A bought electric hammer hangs in a robot's cradle, cushioned by rubber, and this part joins its rear to the cushion and the guides. Seen from behind, with x forward of the wrist axis and y from the centre plane, the hammer has M8 threads at x = 4 and 94 mm, y = ±28 mm. Two guide sleeves, 20 mm in diameter and each under an M10 screw that reaches 9.5 mm past its foot, stand at x = -30, y = ±20 mm. The rubber cushion is 20 mm thick and 90 mm wide, from x = -65 to 85 mm, with 20 mm pockets over the two rear M8 screws; it presses with 1 kN plus the feed. The sleeves slide in the cradle and together take up to 3.7 kN fore and aft, 24 mm above their feet. It works in dust and spray, under blows of 19 J. We build 50 machines a year.

The sleeves try to lever themselves off: 3.7 kN x 24 mm = 89 N m, carried forward to the hammer's screws. A 10 mm plate 90 mm wide, less two M10 holes, has a section modulus of 1,170 mm3 and sees about 76 MPa. S355 takes that with room for the blows, and 10 mm also gives the M10 screws their thread.

The outline runs from x = -65 to 110 mm. It backs the whole cushion and goes on past it, so the heads of the front two screws stand clear of the rubber. The rear two heads sink into its pockets. All four holes are 9 mm.

Laser cutting makes the outline with its 10 mm corners, and tapping finishes the two threads. Zinc plating protects the plate without adding a thick coat under the screw heads.

CAD program (build123d, mm):

```python
"""Hammer plate."""

from build123d import *

CLEAR = {3: 3.4, 4: 4.5, 5: 5.5, 6: 6.6, 8: 9, 10: 11, 12: 13.5, 16: 17.5}
SIDES = (-1, 1)  # right, left


def corners(x, y, at=(0, 0)):
    return [(at[0] + i * x, at[1] + j * y) for i in SIDES for j in SIDES]


def outline(points, plane=Plane.XY, holes=()):
    """A polygon through (x, y) or (x, y, corner radius), less round holes (x, y, d)."""
    with BuildSketch(plane) as sketch:
        Polygon(*[p[:2] for p in points], align=None)
        for x, y, *radius in points:
            if radius:
                fillet(sketch.vertices().sort_by_distance((x, y, 0))[0], radius[0])
        for x, y, d in holes:
            with Locations((x, y)):
                Circle(d / 2, mode=Mode.SUBTRACT)
    return sketch.sketch


def window(x0, x1, y0, y1, r=0):
    return [(x, y, r) if r else (x, y) for x, y in ((x0, y0), (x1, y0), (x1, y1), (x0, y1))]


def drilled(places, d):
    return [(x, y, d) for x, y in places]


BUFFER = (150, 90, 20)
BUFFER_X = 10
PLATE_X, PLATE_T = (BUFFER_X - BUFFER[0] / 2, 110), 10
HAMMER_SCREWS = corners(45, 28, (49, 0))
SLEEVES = [(-30, side * 20) for side in SIDES]

with BuildPart() as plate:
    extrude(outline(window(*PLATE_X, -BUFFER[1] / 2, BUFFER[1] / 2, 10), holes=drilled(SLEEVES, 10) + drilled(HAMMER_SCREWS, CLEAR[8])), amount=PLATE_T)

result = plate.part
```
